- Frames a camera on a robot's belly, and edges the removable plate below it.
- Datum: the hip axis and the middle; z up, distances forward.
- Belly shell: a smooth bulge, 85 mm forward at z 170 and 88 at z 260, with half widths of 109 and 130 mm. Its opening is 84.4 × 24.4 mm with round ends, centred at z 237.
- Belly plate: half width 57 mm at z 150 and 52 at z 222, where it ends with 22 mm corners. It comes off by hand, so it must not be trapped.
- Bezel to be held: 80 × 20 mm, round ends, 6 mm deep, face 89.6 mm forward.
- Camera: front 82.35 mm forward.
- 40 a year; no load but handling.

The piece has to follow a double curve and hold a bezel square in it. Printed in resin, it takes the shell's own surface as its back and needs no tool. It is painted and bonded on.

It is an arch 1.45 mm thick, from z 118 to 251. The belly plate's outline, grown by 0.2 mm, is cut out of it, so the plate lifts away freely.

A collar, 84 × 24 mm outside, drops into the shell's opening with 0.2 mm of room and locates the whole trim. The bezel fits inside it with 0.1 mm all round. The collar ends 82.8 mm forward, just short of the camera.

The arch's legs narrow to 2.7 mm at their feet. They are easily broken before bonding, so the piece needs care in painting.

The model, in CadQuery:

```python
"""Belly surround."""

import math
import cadquery as cq

BOND = 0.15  # adhesive under trims and pads
TORSO_ROWS = [(50, 99, -84, 80, 3.6, 2.8), (120, 103, -84, 82, 3.4, 2.7), (170, 109, -85, 85, 3.2, 2.6), (260, 130, -88, 98, 3, 2.4), (340, 148, -91, 116, 3, 2.4),
              (392, 154, -92, 123, 3, 2.4), (445, 161, -86, 124, 2.9, 2.4), (480, 164, -75, 118, 2.8, 2.4), (538, 164, -70, 112, 2.8, 2.4)]
TORSO_TOP = (46, 0.55)
BELLY_Z = 77
BELLY_EYE = 237
BEZEL_Y = -89.6  # its face
EYE_W = 80
EYE_H = 20
COLLAR = 2


def outline(half, y):
    """A wire at y, symmetric about x = 0, from its right half: corners (x, z) or (x, z, radius), the first one sharp."""
    corners = half + [(-c[0], *c[1:]) for c in reversed(half)]
    points = [cq.Vector(*c[:2]) for c in corners]
    wire = cq.Workplane("XZ", origin=(0, y, 0)).moveTo(*corners[0][:2])
    for k in range(1, len(corners)):
        here = points[k]
        if len(corners[k]) < 3:
            wire = wire.lineTo(here.x, here.y)
            continue
        radius = corners[k][2]
        back = (points[k - 1] - here).normalized()
        on = (points[(k + 1) % len(points)] - here).normalized()
        angle = back.getAngle(on) / 2
        run = radius / math.tan(angle)
        start, end = here + back * run, here + on * run
        middle = here + (back + on).normalized() * (radius / math.sin(angle) - radius)
        wire = wire.lineTo(start.x, start.y).threePointArc((middle.x, middle.y), (end.x, end.y))
    return wire.close()


def cross_section(z, half, front, back, full_front, full_back):
    """A superellipse at height z, as a front and a rear spline."""
    middle, edges = (front + back) / 2, []
    for reach, power in ((back - middle, full_back), (front - middle, full_front)):
        fine = [(half * math.copysign(abs(math.cos(t)) ** (2 / power), math.cos(t)), middle + reach * (abs(math.sin(t)) ** (2 / power) if 0 < k < 240 else 0), z)
                for k, t in ((k, k * math.pi / 240) for k in range(241))]
        run = [0]
        for p, q in zip(fine, fine[1:]):
            run.append(run[-1] + math.dist(p, q))
        points, i = [fine[0]], 0
        for k in range(1, 12):
            s = run[-1] * k / 12
            while run[i + 1] <= s:
                i += 1
            points.append(tuple(p + (q - p) * (s - run[i]) / (run[i + 1] - run[i]) for p, q in zip(fine[i], fine[i + 1])))
        points.append(fine[-1])
        ways = [cq.Vector(0, math.copysign(run[-1] / 12, way * reach), 0) for way in (1, -1)]
        edges.append(cq.Edge.makeSpline([cq.Vector(*p) for p in points], tangents=ways, parameters=list(range(13)), scale=False))
    return cq.Wire.assembleEdges(edges)


def closing(row, depth, taper):
    """Rows that close an end over depth: a barrel about x at taper 0, a dome at taper 1."""
    z, half, front, back, *full = row
    middle = (front + back) / 2
    return [(z + depth * (1 - math.sqrt(1 - f * f)), half * (1 - taper * (1 - f)), middle + (front - middle) * f, middle + (back - middle) * f, *full)
            for f in (0.12, 0.2, 0.3, 0.4, 0.5, 0.6, 0.7, 0.8, 0.87, 0.93, 0.97, 0.99, 1)]


def evenly(rows, pace):
    """Rows at steps that are even for pace, on curves through the given ones that never overshoot them."""
    steps = [math.hypot(b[0] - a[0], max(abs(v - u) for u, v in zip(a[1:4], b[1:4]))) for a, b in zip(pace, pace[1:])]
    rates = [[(v - u) / h for u, v in zip(a, b)] for a, b, h in zip(rows, rows[1:], steps)]
    slopes = [rates[0], *([2 * p * q / (p + q) if p * q > 0 else 0 for p, q in zip(a, b)] for a, b in zip(rates, rates[1:])), rates[-1]]
    out, count = [], min(max(round(sum(steps) / 18), 7), 32)
    for i in range(count):
        s, k = i * sum(steps) / (count - 1), 0
        while k < len(steps) - 1 and s > steps[k]:
            s, k = s - steps[k], k + 1
        t, h = s / steps[k], steps[k]
        out.append([(1 + 2 * t) * (1 - t) ** 2 * a + t * (1 - t) ** 2 * h * p + t * t * (3 - 2 * t) * b + t * t * (t - 1) * h * q
                    for a, b, p, q in zip(rows[k], rows[k + 1], slopes[k], slopes[k + 1])])
    return out


def skin(rows, inset, end):
    """A smooth solid through rows. inset moves its surface inward (outward if negative); end, (depth, taper), closes its top."""
    def slope(k, i):
        a, b = rows[max(k - 1, 0)], rows[min(k + 1, len(rows) - 1)]
        return math.hypot(1, (b[i] - a[i]) / (b[0] - a[0]))

    def laid(by):
        out = [(r[0], r[1] - by * slope(k, 1), r[2] + by * slope(k, 2), r[3] - by * slope(k, 3), *r[4:]) for k, r in enumerate(rows)]
        top = (out[-1][0] - by, *out[-1][1:])
        return out[:-1] + closing(top, by - end[0], end[1])[::-1]

    return cq.Solid.makeLoft([cross_section(*row) for row in evenly(laid(inset), laid(0))])


def torso_skin(inset):
    return cq.Workplane(obj=skin(TORSO_ROWS, inset, TORSO_TOP))


def eye(more, y0, y1):
    """The outline of the camera's bezel, grown and extruded from y0 to y1."""
    return (
        cq.Workplane("XZ", origin=(0, y1, BELLY_EYE))
        .slot2D(EYE_W + 2 * more, EYE_H + 2 * more)
        .extrude(y1 - y0)
    )


BELLY_PLATE = [(56, BELLY_Z), (57, 150, 300), (52, 222, 22)]
SURROUND = [(59.5, 118), (62, 180, 300), (59, 251, 20)]

patch = outline(SURROUND, -10).extrude(190).cut(outline(BELLY_PLATE, -10).offset2D(0.2).extrude(190))

# A plate that follows the skin within the patch, on a film of adhesive
surround = torso_skin(-1.6).intersect(patch, clean=False).cut(torso_skin(-BOND), clean=False)

# Seats the bezel in the trim, stiffens the trim and locates it in its shell
surround = surround.union(eye(COLLAR, BEZEL_Y + 1.5, BEZEL_Y + 6.8), clean=False)
surround = surround.cut(eye(0.1, BEZEL_Y - 5, 0), clean=False)

result = surround
```
